A half-withdrawn wall plug must not leave live metal within reach of a finger, so each 230 V pin needs insulation next to the plug's face. The pin is a brass blade, 6.35 x 1.6 mm, with a waist of 5.55 x 1.0 mm from 2.6 mm behind the face to 8.7 mm in front of it. Over the insulation the blade may measure 6.35 x 1.78 mm at most, and it slides in and out of a tight socket for years. The plug's faceplate, moulded afterward, surrounds the pin to 5.3 mm behind the face. Resistance to flame is required. Quantity: 60,000 a year.

I injection mould the sleeve straight onto the pin. A wall of 0.4 mm is too thin to make and push on separately, and the waist's shoulders then hold it at both ends.

Flame-retardant PA6 is tough, slides well and flows into thin gaps. Thickness is the full 1.78 mm allowed, which gives 0.39 mm on each face; the edges get 0.4 mm and finish flush with the blade. Over the last 0.3 mm the faces slope down to the blade's 1.6 mm, so the socket's contacts have no step to catch as the plug goes in.

At the root I add a collar, 7.75 x 3.0 mm and 1.4 mm long, from 2.6 to 1.2 mm behind the face. The faceplate flows round it and in front of it, so rubbing in the socket can't drag the sleeve forward. The collar is also the thickest place, so the plastic enters there and runs out along the thin walls.

CAD program (CadQuery, mm):

```python
"""Pin sleeve. Moulded into the pin's waist, and flush with it at its nose; its collar is buried in the faceplate."""

import cadquery as cq

PIN_T = 1.6
POWER_PIN_W = 6.35
PIN_WAIST = 1
SLEEVE_L, SLEEVE_T, SLEEVED_T = 8.7, 0.4, 1.78  # the thickest pin that the standard allows
SLEEVE_ROOT, SLEEVE_COLLAR = -2.6, 1.4

collar = (
    cq.Workplane("XY", origin=(0, 0, SLEEVE_ROOT))
    .rect(POWER_PIN_W + SLEEVE_COLLAR, PIN_T + SLEEVE_COLLAR)
    .extrude(SLEEVE_COLLAR)
)

sleeve = (
    cq.Workplane("YZ")
    .polyline([
        (-SLEEVED_T / 2, SLEEVE_ROOT),
        (SLEEVED_T / 2, SLEEVE_ROOT),
        (SLEEVED_T / 2, SLEEVE_L - 0.3),
        (PIN_T / 2, SLEEVE_L),
        (-PIN_T / 2, SLEEVE_L),
        (-SLEEVED_T / 2, SLEEVE_L - 0.3),
    ])
    .close()
    .extrude(POWER_PIN_W / 2, both=True)
)

waist = (
    cq.Workplane("XY", origin=(0, 0, SLEEVE_ROOT))
    .rect(POWER_PIN_W - 2 * SLEEVE_T, PIN_WAIST)
    .extrude(SLEEVE_L - SLEEVE_ROOT)
)

result = collar.union(sleeve).cut(waist)
```
